Please design the handle of a nail clipper with a turning head; 200,000 a year, damp bathrooms, 15 g at most. Datum: the swivel axis at the handle's flat top, handle running to +x.

A 6.75 mm post turns and slides in it; its length will follow your depth. Below, a steel cutter bears on a flat face round the post and sweeps a radius of 24.4 mm. It has two pips, 0.2 mm high and 1.6 mm across the base, 45° apart on a 5.15 mm radius, evenly either side of its centreline, and must click into eight settings, one of them straight ahead. Above lies a lever, 17.2 mm wide, reaching x = 76. Its two nibs, 1.6 mm across and 0.3 mm high, sit at y = ±5.4.

Worst squeeze: the cutter pushes up with 540 N at the axis, the lever pushes down at x = 10, and two fingers pull up around x = 64. Stay within x = −8 to 95 and 20 mm of width.

The worst section is under the lever's load: 540 N × 10 mm = 5,400 N mm. With 17 mm of width and rounded edges, a 5.5 mm neck sees 67 MPa. That is just past polycarbonate's yield but below the 90 MPa or so that it bears in bending. Zinc would be stronger, but about 8 cm³ of it weighs over 50 g.

The handle is injection moulded in a two-plate tool, with 2° and 3° of draft from a parting line 2 mm below the top. The neck stays flat to about x = 27, clear of the cutter's sweep. Then two projections, the first 12.2 mm deep, form scallops for the fingers. A trough 6.4 mm wide cores this thick part from above, where the lever hides it, down to a floor 3.5 mm above the scallops.

The bore is 7 mm. Eight hollows, 0.25 mm deep, ring it below, and two dimples on top take the nibs. A low stud marks the tail.

The model, in FreeCAD:

```python
"""Body."""

import FreeCAD as App
import Part
from FreeCAD import Vector
from math import asin, cos, degrees, pi, radians, sin, tan

CLICKS = 8
CLICK_R = 5.15
BODY_W, BODY_NOSE, BODY_TAIL, TAIL_T = 17, -7, 84.3, 4
BODY_T = 5.5
TAIL_R, TAIL_TURN = 6.8, 25  # the sides close in by so many degrees, to a tip of this radius
TOP_R, UNDER_R = 1.7, 0.8
BODY_PARTING, BODY_DRAFT, GRIP_DRAFT = -2, 2, 3
GRIP_H, BUMP_R = 12.2, (2.6, 1.3)  # depth at the first finger projection, and the radii of both
GUARD = [(29.2, -BODY_T), (31.2, -GRIP_H)]  # the first projection's front stands outside the cutter's sweep
SCALLOPS = [[(35.5, -GRIP_H), (41, -8.2), (51, -6), (59, -6.9), (64.5, -10.2)], [(66, -10.2), (69.5, -6.4), (77, -4.7), (BODY_TAIL + 1, -TAIL_T)]]
STUD_X, STUD_D, STUD_H = 80, 3.8, 0.6
BORE, BORE_CHAMFER = 7, 0.3
TROUGH_X, TROUGH_W, TROUGH_R, GRIP_WALL = (29, 69), 6.4, 0.5, 3.5  # coring under the lever, which leaves the scallops whole
HOLLOW_D, HOLLOW_H = 1.7, 0.25  # what the cutter's pips click into
NIB_Y, NIB_D, NIB_H = 5.4, 1.6, 0.3  # two nibs under the lever click into the body when the lever lies in line
NIBS = [(0, side * NIB_Y) for side in (-1, 1)]


def dome(width, height):
    """A low spherical cap that stands on the origin."""
    radius = (width**2 / 4 + height**2) / (2 * height)
    base = degrees(asin((radius - height) / radius))
    return Part.makeSphere(radius, Vector(0, 0, height - radius), Vector(0, 0, 1), base, 90, 360)


def bump(curve, end, floor, radius):
    """Where a round between a level floor and this end of a scallop touches them: curve parameter, floor point."""
    low, high = end, curve.parameterAtDistance(curve.length() / 2, curve.FirstParameter)
    for _ in range(50):
        touch = (low + high) / 2
        point, along = curve.getD1(touch)
        along.normalize()
        centre = point + Vector(-along.z, 0, along.x) * radius
        if centre.z < floor + radius:
            low = touch
        else:
            high = touch
    return touch, Vector(centre.x, 0, floor)


def off_centre(edge):
    """Whether an edge leaves the middle plane of the body."""
    box = edge.BoundBox
    return max(abs(box.YMin), abs(box.YMax)) > 0.1


def crosswise(edge):
    """Whether an edge runs straight across the body."""
    return isinstance(edge.Curve, Part.Line) and abs(edge.Curve.Direction.y) > 0.9999


def line(start, end):
    """A straight edge."""
    return Part.LineSegment(start, end).toShape()


def arc(start, middle, end):
    """A round edge through three points."""
    return Part.Arc(start, middle, end).toShape()


def tangent_arc(start, tangent, end):
    """A round edge that leaves its start along a unit tangent."""
    chord = end - start
    length = chord.Length
    chord.normalize()
    toward = (tangent + chord).normalize()
    return arc(start, start + toward * (length / 2 / toward.dot(chord)), end)


def outline(z, inset=0):
    """Plan outline: round tip, curved flanks, straight sides and round nose."""
    half, tail_r = BODY_W / 2 - inset, TAIL_R - inset
    nose, tail = BODY_NOSE + inset, BODY_TAIL - inset
    turn = radians(TAIL_TURN)
    tip_x, tip_y = tail - tail_r + tail_r * sin(turn), tail_r * cos(turn)
    flank_r = (half - tip_y) / (1 - cos(turn))
    flank_x = tip_x - flank_r * sin(turn)
    mid_x, mid_y = flank_x + flank_r * sin(turn / 2), half - flank_r + flank_r * cos(turn / 2)
    return Part.Wire(
        [
            arc(Vector(tip_x, -tip_y, z), Vector(tail, 0, z), Vector(tip_x, tip_y, z)),
            arc(Vector(tip_x, tip_y, z), Vector(mid_x, mid_y, z), Vector(flank_x, half, z)),
            line(Vector(flank_x, half, z), Vector(nose + half, half, z)),
            arc(Vector(nose + half, half, z), Vector(nose, 0, z), Vector(nose + half, -half, z)),
            line(Vector(nose + half, -half, z), Vector(flank_x, -half, z)),
            arc(Vector(flank_x, -half, z), Vector(mid_x, -mid_y, z), Vector(tip_x, -tip_y, z)),
        ]
    )


def slot(z, inset=0):
    """Plan outline of the trough."""
    radius = TROUGH_W / 2 - inset
    left, right = TROUGH_X[0] + TROUGH_W / 2, TROUGH_X[1] - TROUGH_W / 2
    return Part.Wire(
        [
            arc(Vector(right, -radius, z), Vector(right + radius, 0, z), Vector(right, radius, z)),
            line(Vector(right, radius, z), Vector(left, radius, z)),
            arc(Vector(left, radius, z), Vector(left - radius, 0, z), Vector(left, -radius, z)),
            line(Vector(left, -radius, z), Vector(right, -radius, z)),
        ]
    )


stud, nib = dome(STUD_D, STUD_H), dome(NIB_D + 0.1, NIB_H + 0.05)

top_inset = -BODY_PARTING * tan(radians(BODY_DRAFT))
body = Part.makeLoft([outline(BODY_PARTING), outline(0, top_inset)], True, True)
body = body.makeFillet(TOP_R, [edge for edge in body.Edges if edge.BoundBox.ZMin > -0.1])
grip_inset = GRIP_H * tan(radians(GRIP_DRAFT))
grip = Part.makeLoft([outline(BODY_PARTING), outline(BODY_PARTING - GRIP_H, grip_inset)], True, True)
body = body.fuse(grip)

# Neck and finger scallops
front, back = Part.BSplineCurve(), Part.BSplineCurve()
for curve, points in zip((front, back), SCALLOPS):
    curve.interpolate([Vector(x, 0, z) for x, z in points])
second_floor = SCALLOPS[1][0][1]
front_start, first_heel = bump(front, front.FirstParameter, -GRIP_H, BUMP_R[0])
front_end, second_toe = bump(front, front.LastParameter, second_floor, BUMP_R[1])
back_start, second_heel = bump(back, back.FirstParameter, second_floor, BUMP_R[1])

# The guard's slope runs into the neck and the first projection with equal rounds
guard_top, guard_foot = (Vector(x, 0, z) for x, z in GUARD)
level, slope = Vector(1, 0, 0), (guard_foot - guard_top).normalize()
run = BUMP_R[0] * tan(level.getAngle(slope) / 2)
neck_end, slope_start = guard_top - level * run, guard_top + slope * run
slope_end, first_toe = guard_foot - slope * run, guard_foot + level * run
above = Part.makePolygon(
    [
        back.value(back.LastParameter),
        Vector(BODY_TAIL + 1, 0, 1),
        Vector(BODY_NOSE - 1, 0, 1),
        Vector(BODY_NOSE - 1, 0, -BODY_T),
        neck_end,
    ]
)
profile = Part.Wire(
    [
        *above.Edges,
        tangent_arc(neck_end, level, slope_start),
        line(slope_start, slope_end),
        tangent_arc(slope_end, slope, first_toe),
        line(first_toe, first_heel),
        tangent_arc(first_heel, level, front.value(front_start)),
        front.toShape(front_start, front_end),
        tangent_arc(second_toe, level * -1, front.value(front_end)),
        line(second_toe, second_heel),
        tangent_arc(second_heel, level, back.value(back_start)),
        back.toShape(back_start, back.LastParameter),
    ]
)
side = Part.Face(profile)
side = side.extrude(Vector(0, -BODY_W, 0)).fuse(side.extrude(Vector(0, BODY_W, 0))).removeSplitter()
body = body.common(side)
under = [
    edge
    for edge in body.Edges
    if edge.BoundBox.ZMax < 0.1 - TAIL_T and off_centre(edge) and not crosswise(edge)
]
body = body.makeFillet(UNDER_R, under)

# The grip is cored from above, down to a floor that follows the scallops
trough_inset = GRIP_H * tan(radians(BODY_DRAFT))
trough = Part.makeLoft([slot(0), slot(-GRIP_H, trough_inset)], True, True)
trough = trough.common(side.translated(Vector(0, 0, GRIP_WALL)))
around_trough = App.BoundBox(
    TROUGH_X[0] - 0.1, -TROUGH_W / 2 - 0.1, -GRIP_H,
    TROUGH_X[1] + 0.1, TROUGH_W / 2 + 0.1, 1,
)
body = body.cut(trough)
rims = [
    edge
    for edge in body.Edges
    if around_trough.isInside(edge.BoundBox)
    and (edge.BoundBox.ZMin > -0.1 or edge.BoundBox.ZMax < -1)
    and off_centre(edge)
    and not crosswise(edge)
]
body = body.makeFillet(TROUGH_R, rims)

# Bore, the cutter's ring of hollows and the lever's two
body = body.cut(Part.makeCylinder(BORE / 2, GRIP_H, Vector(0, 0, -GRIP_H)))
body = body.cut(Part.makeCone(BORE / 2, BORE / 2 + BORE_CHAMFER, BORE_CHAMFER, Vector(0, 0, -BORE_CHAMFER)))
for click in range(CLICKS):
    angle = (2 * click + 1) * pi / CLICKS
    place = Vector(CLICK_R * cos(angle), CLICK_R * sin(angle), -BODY_T)
    body = body.cut(Part.makeCone(HOLLOW_D / 2, HOLLOW_D / 2 - HOLLOW_H, HOLLOW_H, place))
for x, y in NIBS:
    body = body.cut(nib.rotated(Vector(0, 0, 0), Vector(1, 0, 0), 180).translated(Vector(x, y, 0)))

# Low stud at the tail
body = body.fuse(stud.translated(Vector(STUD_X, 0, 0)))

result = body
Part.show(result)
```
